Please design the right-hand wall of a robot's column. The column is a closed box, 300 mm square outside. Its front and back walls stand between the two side walls. The box runs from the base plate's top, 20 mm above the floor, to the top plate's underside at 3,000 mm.

At rest the arm bends the column with 3.8 kN m, applied up to 2.7 m high. The tool, 2.35 m from the column's axis, may sag by 1 mm through this.

A cover strip is held by M5 screws 92 mm in front of the column's axis, at eight heights from 600 mm up, 335 mm apart. For service, an M12 screw through this wall carries half of a 136 kg counterweight. It sits 9.5 mm behind the axis, 1,509 mm up. We need 100 a year, and our mill can't take this length.

Sag decides the thickness. With 8 mm walls the box has a second moment of area of 1.33 × 10⁸ mm⁴, so the tool sinks by 3.8 kN m × 2.7 m / EI × 2.35 m = 0.86 mm. With 6 mm walls it would be 1.13 mm, over the limit. Stress is only a few MPa, so plain S235 is enough.

The wall is a flat plate, 300 × 2,980 × 8 mm, laser-cut and left unmilled. It takes the full 300 mm, because the front and back walls fit between the sides.

All screws go into threads in the plate itself, since nobody can hold a nut inside a closed column. Eight millimetres gives ten turns of M5 and four and a half of M12, which is ample for the 0.7 kN on the parking screw. The threads are cut in a jig after the column is welded, so weld shrinkage doesn't shift them. There are no other openings, which keeps the box stiff in twist.

The model, in OpenSCAD:

```openscad
// Column right.

$fn = 96;
eps = 0.01;

BASE_T = 20;
TUBE = 300;  // a box of four plates, as the mill is too short for a tube
TUBE_WALL = 8;
TUBE_TOP = 3000;
FACE = TUBE / 2;
PAD_T = 12;
BED_T = 3;
RAIL_Y = -FACE - PAD_T - BED_T;
BLOCK_H = 55;
SLIDE_Y = RAIL_Y - BLOCK_H;
BELT_PITCH = 8;
PULLEY_TEETH = 64;
PULLEY_R = PULLEY_TEETH * BELT_PITCH / (2 * PI);
BELT_BACK = 83;
CARRIER_T = 30;
SHAFT_Y = SLIDE_Y + CARRIER_T + BELT_BACK;
WEIGHT_Y = SHAFT_Y + PULLEY_R;
WEIGHT_Z = 1515;
PARK_Y = 35;  // two M12 screws, one through each side wall, hold the weight while its belts are off
PARK_Z = WEIGHT_Z - 6;
STRIP_SCREW_Y = -92;
STRIP_Z = [for (k = [0:7]) 600 + 335 * k];

// Holes through the wall; a spot gives y and z.
module holes(spots, d) {
    for (spot = spots)
        translate([FACE - TUBE_WALL - eps, spot[0], spot[1]])
            rotate([0, 90, 0])
                cylinder(d = d, h = TUBE_WALL + 2 * eps);
}

// One of the four walls, its outer face toward +x.
module column_plate(width) {
    translate([FACE - TUBE_WALL, -width / 2, BASE_T])
        cube([TUBE_WALL, width, TUBE_TOP - BASE_T]);
}

difference() {
    column_plate(TUBE);
    holes([for (z = STRIP_Z) [STRIP_SCREW_Y, z]], 5);
    holes([[WEIGHT_Y + PARK_Y, PARK_Z]], 12);
}
```
